Scuffs on a suitcase land on its ends. This piece wraps the right end of the body, round back, floor and front, and turns onto the end face. Sizes are in mm, x from the case's middle, y from its centre line, z down from the rim.

- Shell: walls at y = ±156, floor at z = 101.5, lower corners of radius 27.5, end face at x = 228.5 with its edge rounded to 3.
- A bead ends at x = 173, and the piece butts against it. The bead's flange, 0.4 thick, runs on to x = 179 between the piece and the cover. A seam at x = 175.5 sews all three together and stops at z = 18 in both walls.
- The end's skin stops at y = ±152 and z = 97.5. Overlap it by at least 8.
- A rim guard stands 1.5 off the shell; its flange fills the top 0.6.
- 3 mm rivets pass at x = 177, z = 12.5 in both walls, and a foot's 3 mm shank at x = 190, z = 65.5 in the back.
- 20,000 a year; the seam and edges stay visible.

Leather takes knocks, sews well and can be worked round a corner. At 1.5 mm thick it fills the room under the rim guard. Over the bead's flange, though, the full thickness would make 1.9 mm, 0.4 mm too much: the underside is skived to 1.1 mm there, for 6 mm in from the edge, before it is sewn.

The strip covers 57 mm of the walls, from the bead to the end, and turns over the edge into a lap that reaches 16 mm in from the binding's outside. That overlaps the end's skin by 10.5 mm.

The lap is the difficult part. At each lower corner its outer line has a radius of 29 mm and its free edge 13 mm, so the free edge has π/2 x 16 = 25 mm of leather too much. Seven darts per corner take this out, about 3.6 mm each at the free edge. They close to hairlines and run only just past the rounded edge, which leaves the wall's leather whole.

The strip is cut, skived, darted and sewn to the cover flat, then glued round the shell, and its lap is turned down and glued to the end's skin. Its holes are 6 mm for 3 mm shanks, so the leather may lie 1.5 mm off. The top edge stops 1.2 mm below the rim, clear of the guard's flange.

The part in CadQuery (millimetres):

```python
"""Right binding. z = 0 is the rim and z runs up, so places below the rim are negative; the back is at -y."""

import cadquery as cq

LENGTH, DEPTH, BODY_H, CORNER_R, END_R = 460, 315, 103, 29, 4.5
BINDING_W = 57
BINDING_T = 1.5
BINDING_LAP = 16
DARTS = 7
DART_W = 0.2
WELT_W = 6  # the bead's flange, under the sewn edge
WELT_T = 0.4
GUARD_T = 0.6
GUARD_RIVET_X = 177
GUARD_RIVET_Z = 12.5
FOOT_X = 190
FOOT_Z = 65.5
SOFT_HOLE = 6  # under the fittings, so that cloth and leather may lie 1.5 off
BINDING_TOP = 2 * GUARD_T
BINDING_X = LENGTH / 2 - BINDING_W


def outline(inset, top, length):
    """The body's outline seen from its end, that far inside the bindings and below the rim, as a solid of that length."""
    return (
        cq.Workplane("XY", origin=(BINDING_X, 0, inset - BODY_H))
        .box(length, DEPTH - 2 * inset, BODY_H - inset - top, centered=(False, True, False))
        .faces("<Z")
        .edges("|X")
        .fillet(CORNER_R - inset)
    )


def end_form(inset, top):
    """The body's rounded end, as a solid."""
    return outline(inset, top, BINDING_W - inset).faces(">X").edges("not >Z").fillet(END_R - inset)


binding = (
    end_form(0, BINDING_TOP)
    .cut(end_form(BINDING_T, 0))
    .cut(outline(BINDING_LAP, 0, LENGTH))
    .cut(outline(BINDING_T - WELT_T, 0, WELT_W))  # skived over the bead's flange
)

step = 90 / DARTS
for side, start in ((1, -90), (-1, 180)):
    darts = (
        cq.Workplane("YZ", origin=(LENGTH / 2, side * (DEPTH / 2 - CORNER_R), CORNER_R - BODY_H))
        .polarArray(CORNER_R, start + step / 2, step, DARTS, fill=False)
        .rect(2 * (BINDING_LAP + 1), DART_W)
        .extrude(END_R + DART_W, both=True)
    )
    binding = binding.cut(darts)

guard_holes = (
    cq.Workplane("XZ")
    .center(GUARD_RIVET_X, -GUARD_RIVET_Z)
    .circle(SOFT_HOLE / 2)
    .extrude(DEPTH, both=True)
)
foot_hole = cq.Workplane("XZ").center(FOOT_X, -FOOT_Z).circle(SOFT_HOLE / 2).extrude(DEPTH)

result = binding.cut(guard_holes).cut(foot_hole)
```
